The arm swings an angle grinder down through the work on a bench stand. Datum: the pivot pin's axis, arm raised; positions are (forward, up) in mm.

- Pin 10 mm, between towers 31 mm apart. A fixed web under the pin, 11 mm thick, its top 12.5 mm below the axis, must stop the arm after 40 degrees.
- Gear head's middle at (79, 71). Two fingers, each held by an M6 screw, slide on a line through it that rises 35 degrees forward: 35 to 64 mm ahead and 18 to 47 mm behind. Tabs 19.6 mm apart must keep them from turning.
- M8 adjusting bolts, parallel to the pin, at (14, 189) and (95, 74).
- 5 mm guard rod at (0, 68), also parallel, locked by an M4 screw.
- Spring hook at (−44, 17), pulling up to 157 N.
- Grip on an M8 bolt, the hand 250 mm from the pin, pushing 150 N.
- Lowered, it clears 20 mm work lying 39 mm below the pin. For a square cut the fence holds the work's rear side 101 mm ahead.
- 20,000 a year.

So many fixing points in one plane suit a flat die casting, here in A380. A triangle from hub to nose to top boss joins them: a smooth 3 mm plate outside, with edge walls and ribs inside, 20 mm deep in all. Ribs give depth without thick metal.

- The hub is 30.5 mm long, so the towers locate it sideways with about 0.5 mm of play. A notch under it meets the web at both ends of the swing.
- Each finger slot gives 29 mm of travel, with a 19 mm wide rim for the tabs to straddle. A recess outside takes the screw's washer.
- The adjusting bolts get 12 mm of thread, one and a half diameters, at the foot of 18 mm pockets, into which their heads partly sink.
- A 4 mm fin carries the spring's eye, and a 12 mm thick lug the guard rod.
- The lower edge runs 19.5 mm under the finger line, which leaves about 2 mm over a 20 mm square bar in a square cut, its front 121 mm ahead. But the lowered line falls 5 degrees forward, and the nose comes down to 17 mm above the work's seat. 20 mm work that reaches past 140 mm ahead, as a long bar does at a mitre, meets the arm before its stop. There the arm misses the brief: as drawn it clears 16 mm at most. To clear 20 mm, the finger line must rise 40 degrees instead of 35, turned about the gear head's middle together with the lower edge and the adjusting bolts, which move to (4, 183) and (95, 75). Lowered, the line then lies level, and the edge under it 23 mm above the seat as far as the nose.

The handle's hole is drilled and tapped, and its seat is milled. The pin's bore, the other threads and the rod's hole are cut in a jig, and the arm is powder coated.

CAD program (FreeCAD, mm):

```python
"""Arm."""

import FreeCAD as App
import Part
from FreeCAD import Vector
from math import acos, atan2, cos, degrees, pi, radians, sin, tan

DRAFT, CORE_DRAFT = 1, 2
TAP_DRILL = {4: 3.3, 5: 4.2, 6: 5, 8: 6.8, 10: 8.5}
UP = Vector(0, 0, 1)
DOWN = Vector(0, 0, -1)


def spot(x, y, turn=0):
    """A place in the XY plane, turned about Z."""
    return App.Placement(Vector(x, y, 0), App.Rotation(UP, turn))


def position(placement):
    return placement.Base


def placed(shape, placement):
    """The shape, moved from the origin to that place."""
    shape.Placement = placement * shape.Placement
    return shape


TABLE = 24
SLOT_W = 6.6
PIVOT_Z = 63
SWING = 40
PIN_BORE = 10
FLANGE_T = 5.5
TOWER_H = PIVOT_Z - TABLE
WEB_T = 12
WEB_DROP = 12.5
ARM_T, ARM_WALL, ARM_TILT = 20, 3, 35
HUB_R, HUB_OUT, BOSS_R = 18, 10.5, 12
HUB_POCKET_R, NOSE_R, HANDLE_SEAT_L = 11.5, 22, 25
GRINDER = spot(0, 0, ARM_TILT) * spot(106, 13)
SLOT_L, SLOT_FROM = 29, (35, 18)  # front and rear slot, outward from there: gear heads 56 to 80 wide
FINGER_AT = SLOT_FROM[0] + SLOT_L, SLOT_FROM[1]
RIM_W, RIM_H = 19, 2.5
ARM_SLOTS = [(SLOT_FROM[0] + SLOT_L / 2, 0), (-SLOT_FROM[1] - SLOT_L / 2, 0)]  # along GRINDER's X, the finger line
BELLY, BELLY_R = 19.5, 60  # the lower edge lies so far under the slots: higher than the gear head's nose
BOSS_U = 14  # the adjusting bolts' line
TOP_BOSS, LOW_BOSS, NOSE, WAIST = (position(GRINDER * spot(u, v)) for u, v in [
    (BOSS_U, 134), (BOSS_U, -7), (FINGER_AT[0] + 4, NOSE_R - BELLY), (-50, -BELLY - BELLY_R)])
BOSSES, BOSS_BORE, BOSS_THREAD = [(TOP_BOSS, 5.5), (LOW_BOSS, 18)], 18, 12  # place, and height over the ribbed face
ARM_RIBS, ARM_RIB_L = [GRINDER * spot(BOSS_U, v, way) for v, way in [(-7, 90), (50, 180), (68, 0), (88, 180)]], 140
ROD_LUG, ROD_LUG_T, ROD_LUG_TOP = spot(0, 68, 7), 12, 15
LUG_POCKET, LUG_POCKET_SIZE = ROD_LUG * spot(1.5, 6.8), (9, 3.5)
FIN_EYE, FIN_T, FIN_HOLE = Vector(-44, 17.5, 0), 4, 3.5
UPPER_EDGE = TOP_BOSS - NOSE
HANDLE_ANGLE = degrees(atan2(UPPER_EDGE.y, UPPER_EDGE.x) - acos((NOSE_R - BOSS_R) / UPPER_EDGE.Length))
HANDLE_SEAT = spot(NOSE.x, NOSE.y, HANDLE_ANGLE) * App.Placement(
    Vector(NOSE_R - 0.6, 35, ARM_T / 2), App.Rotation(Vector(0, 1, 0), 90))
ROD_SCREW = ROD_LUG * App.Placement(Vector(0, 0, 5), App.Rotation(Vector(1, 0, 0), -90))
ROD_D = 5
HANDLE_HOLE = (position(HANDLE_SEAT), HANDLE_SEAT.Rotation.multVec(DOWN), 8, 23, 21)
ARM_HOLES = [
    *((at + DOWN * out, UP, 8, BOSS_THREAD + 5, BOSS_THREAD + 3) for at, out in BOSSES),
    (position(ROD_LUG), UP, ROD_D + 0.2, ROD_LUG_T + 1, 0),
    (ROD_SCREW.multVec(UP * ROD_LUG_TOP), ROD_SCREW.Rotation.multVec(DOWN), 4, ROD_LUG_TOP + 1, ROD_LUG_TOP - 0.5),
]


def belt(*circles, inset=0):
    """The outline of a belt laid anticlockwise round circles (x, y, r); a negative r is a hollow corner."""
    runs = []
    for (x0, y0, r0), (x1, y1, r1) in zip(circles, circles[1:] + circles[:1]):
        a, b = Vector(x0, y0, 0), Vector(x1, y1, 0)
        turn = atan2(y1 - y0, x1 - x0) - acos((r0 - r1) / (b - a).Length)
        out = Vector(cos(turn), sin(turn), 0)
        runs.append((a + out * (r0 - inset), b + out * (r1 - inset), turn))
    edges = []
    for (a, b, turn), (c, _, next_turn), (x, y, r) in zip(runs, runs[1:] + runs[:1], circles[1:] + circles[:1]):
        bend = (next_turn - turn) % (2 * pi) - (2 * pi if r < 0 else 0)
        half = turn + bend / 2
        middle = Vector(x, y, 0) + Vector(cos(half), sin(half), 0) * (r - inset)
        edges += [Part.LineSegment(a, b).toShape(), Part.Arc(b, middle, c).toShape()]
    return Part.Wire(edges)


def slot(length, width):
    """The two circles of a slot along X."""
    return [(x, 0, width / 2) for x in ((width - length) / 2, (length - width) / 2)]


def walls(low, high, height):
    """A solid with straight walls from one outline to another, at that height."""
    return Part.makeLoft([low, high.translated(UP * height)], True, True)


def prism(circles, height, draft):
    """A solid on a belt's outline that narrows from its root."""
    return walls(belt(*circles), belt(*circles, inset=abs(height) * tan(radians(draft))), height)


def peg(at, way, d, length, draft=CORE_DRAFT):
    """A round boss or cored hole that narrows from its root."""
    return Part.makeCone(d / 2, d / 2 - length * tan(radians(draft)), length, at, way)


def drilled(casting, holes):
    """The casting with its holes drilled and tapped."""
    for at, way, d, depth, thread in holes:
        r = (TAP_DRILL[d] if thread else d) / 2
        casting = casting.cut(Part.makeCylinder(r, depth, at, way))
        if thread:
            casting = casting.cut(Part.makeCylinder(d / 2, thread, at, way))
        casting = casting.cut(Part.makeCone(r, 0, 0.6 * r, at + way * depth, way))
    return casting


def at_height(body, z):
    """The edges that lie level at that height."""
    return [edge for edge in body.Edges if edge.BoundBox.ZMin > z - 0.05 and edge.BoundBox.ZMax < z + 0.05]


def arm_outline(inset=0):
    return belt(
        (0, 0, HUB_R),
        (WAIST.x, WAIST.y, -BELLY_R),
        (NOSE.x, NOSE.y, NOSE_R),
        (TOP_BOSS.x, TOP_BOSS.y, BOSS_R),
        (-35, 71, -40),
        inset=inset,
    )


def outline_around(face, gap):
    """The outline that runs round a face at that distance, with an arc at each sharp corner."""
    edges, ends = [], []
    for edge in face.Edges:
        first, last = edge.ParameterRange
        run = [(edge.valueAt(t), edge.tangentAt(t).cross(UP)) for t in (first, (first + last) / 2, last)]
        if face.isInside(run[1][0] + run[1][1] * 0.01, 1e-4, True):
            run = [(at, out * -1) for at, out in run]
        start, middle, end = (at + out * gap for at, out in run)
        if isinstance(edge.Curve, Part.Circle):
            edges.append(Part.Arc(start, middle, end).toShape())
        else:
            edges.append(Part.LineSegment(start, end).toShape())
        ends += [run[0], run[2]]
    for vertex in face.Vertexes:
        corner = vertex.Point
        (a, out_a), (b, out_b) = [(at, out) for at, out in ends if (at - corner).Length < 1e-3]
        if out_a.cross(out_b).Length > 0.1:
            middle = corner + (out_a + out_b).normalize() * gap
            edges.append(Part.Arc(a + out_a * gap, middle, b + out_b * gap).toShape())
    return Part.Wire(Part.sortEdges(edges)[0])


def pocket_faces(inset):
    """The pockets between the ribs, with their walls moved inwards."""
    corner = 9
    x, y = BOSS_R + 0.5 - corner, 2 * BOSS_R + 0.5 - corner
    low_boss = placed(
        belt(*((u, v, corner + inset) for u, v in [(-x, y), (-x, -y), (x, -y), (x, y)])),
        spot(LOW_BOSS.x, LOW_BOSS.y, ARM_TILT) * spot(0, -BOSS_R),
    )
    # The circles start on their left, outside the pockets
    rounds = [
        Part.Wire(placed(Part.makeCircle(r + inset), spot(at.x, at.y, 180)))
        for at, r in [(Vector(0, 0, 0), HUB_R), (TOP_BOSS, BOSS_R + 0.5)]
    ]
    rib_w = ARM_WALL - 0.5 + 2 * inset
    ribs = [placed(Part.makePlane(ARM_RIB_L, rib_w, Vector(0, -rib_w / 2, 0)), rib) for rib in ARM_RIBS]
    solid_parts = [Part.Face(wire) for wire in [low_boss, *rounds]] + ribs
    return Part.Face(arm_outline(ARM_WALL + inset)).cut(solid_parts).Faces


def hub_pocket(start):
    """A curved slot in the hub, 75 degrees long."""
    top = ARM_T - ARM_WALL
    outlines = []
    for z, r in [(-HUB_OUT, 6.5 / 2), (top, 6.5 / 2 - (top + HUB_OUT) * tan(radians(CORE_DRAFT)))]:
        points = [
            position(spot(0, 0, start + t) * spot(HUB_POCKET_R + x, y)) + UP * z
            for t, x, y in [
                (0, r, 0), (37.5, r, 0), (75, r, 0), (75, 0, r),
                (75, -r, 0), (37.5, -r, 0), (0, -r, 0), (0, 0, -r), (0, r, 0),
            ]
        ]
        outlines.append(Part.Wire([Part.Arc(*points[i:i + 3]).toShape() for i in (0, 2, 4, 6)]))
    return Part.makeLoft(outlines, True, True)


def finger_slots(z, width, depth):
    """Both finger slots, from that height down."""
    return [
        placed(prism(slot(SLOT_L + width, width), -depth, CORE_DRAFT), GRINDER * spot(*at)).translated(UP * z)
        for at in ARM_SLOTS
    ]


def arm_casting():
    """A ribbed triangle from the hub to the nose and the top boss."""
    floor, stop = ARM_T - ARM_WALL, WEB_T / 2 - (TOWER_H - FLANGE_T - HUB_R) * tan(radians(CORE_DRAFT))
    arm = walls(arm_outline(), arm_outline(ARM_T * tan(radians(DRAFT))), ARM_T)
    arm = arm.makeFillet(1.2, at_height(arm, ARM_T))
    # The hub is turned so that its seam lies in the notch
    arm = arm.fuse(placed(peg(Vector(0, 0, 0), DOWN, 2 * HUB_R, HUB_OUT, DRAFT), spot(0, 0, 90)))
    for at, out in BOSSES:
        arm = arm.fuse(peg(at, DOWN, 2 * BOSS_R, out, DRAFT))

    # Notch under the hub; its ends meet the bracket's web. It widens away from z = 0
    side = stop + ARM_T * tan(radians(DRAFT))
    sections = []
    for z, x in [(0, stop), (ARM_T, side)]:
        ends = [position(spot(0, 0, SWING) * spot(x, -r)) + UP * z for r in (2 * HUB_R, 5)]
        corners = [Vector(-x, -5, z), Vector(-x, -2 * HUB_R, z), *ends]
        sections.append(Part.makePolygon([*corners, corners[0]]))
    notch = Part.makeLoft(sections, True, True).cut(peg(Vector(0, 0, 0), UP, 2 * (WEB_DROP - 0.5), ARM_T, DRAFT))
    arm = arm.cut(notch).cut(notch.mirror(Vector(0, 0, 0), UP))

    # Lug for the guard rod, and fin for the spring
    lug = placed(prism([
        (-4, ROD_LUG_TOP - 1.5, 1.5), (-4, -3, 1.5), (1, -12, 1.5), (5.5, -12, 1.5), (5.5, ROD_LUG_TOP - 1.5, 1.5),
    ], ROD_LUG_T, DRAFT), ROD_LUG)
    fin = prism([(FIN_EYE.x, FIN_EYE.y, 5), (-23, 14, -4), (-14, 5, 1), (3, 56, 2)], FIN_T, CORE_DRAFT)
    arm = arm.fuse(lug).fuse(fin).removeSplitter()

    # Pockets between the ribs
    corner_r = 2
    for core in pocket_faces(corner_r):
        low = outline_around(core, corner_r)
        high = outline_around(core, corner_r - floor * tan(radians(CORE_DRAFT)))
        arm = arm.cut(walls(low, high, floor))
    arm = arm.makeFillet(1, at_height(arm, floor))
    arm = arm.cut(placed(prism(slot(*LUG_POCKET_SIZE), ROD_LUG_T - ARM_WALL, CORE_DRAFT), LUG_POCKET))
    for start in (15, 135):
        arm = arm.cut(hub_pocket(start))

    # Boss for the handle's thread
    boss = Part.Face(belt((0, 0, 7.5), (-8, 7, 1), (-8, -7, 1))).extrude(DOWN * 17)
    boss = placed(boss, HANDLE_SEAT * App.Placement(DOWN, App.Rotation()))
    boss_end = HANDLE_SEAT * App.Placement(Vector(0, 0, -16), App.Rotation(Vector(0, 1, 0), -CORE_DRAFT))
    arm = arm.fuse(boss.cut(placed(Part.makeBox(40, 40, 10, Vector(-20, -20, -10)), boss_end)))

    # Finger slots: a rim inside, a recess for the screw's head outside
    for rim in finger_slots(floor + 1, RIM_W, RIM_H + 1):
        arm = arm.fuse(rim)
    for opening in finger_slots(ARM_T, 13.5, RIM_H) + finger_slots(ARM_T, SLOT_W + 0.4, 6):
        arm = arm.cut(opening)

    # Cored holes
    for at, out in BOSSES:
        arm = arm.cut(peg(at + UP * ARM_T, DOWN, BOSS_BORE, ARM_T + out - BOSS_THREAD))
        arm = arm.cut(peg(at + UP * (BOSS_THREAD - out), DOWN, 6.3, BOSS_THREAD))
    middle = (ARM_T + HUB_OUT) / 2
    return (
        arm.cut(peg(Vector(0, 0, ARM_T), DOWN, PIN_BORE - 0.6, middle))
        .cut(peg(Vector(0, 0, -HUB_OUT), UP, PIN_BORE - 0.6, middle))
        .cut(peg(position(ROD_LUG) + UP * ROD_LUG_T, DOWN, ROD_D - 0.3, ROD_LUG_T))
        .cut(peg(FIN_EYE + UP * FIN_T, DOWN, FIN_HOLE, FIN_T))
    )


arm = drilled(arm_casting(), [*ARM_HOLES, HANDLE_HOLE])
arm = arm.cut(Part.makeCylinder(PIN_BORE / 2, 4 * ARM_T, Vector(0, 0, -2 * ARM_T)))
seat = Part.makeBox(ARM_T + 2, HANDLE_SEAT_L, 2, Vector(-(ARM_T + 2) / 2, -HANDLE_SEAT_L / 2, 0))
arm = arm.cut(placed(seat, HANDLE_SEAT))  # milled seat

result = arm.removeSplitter()
Part.show(result)
```
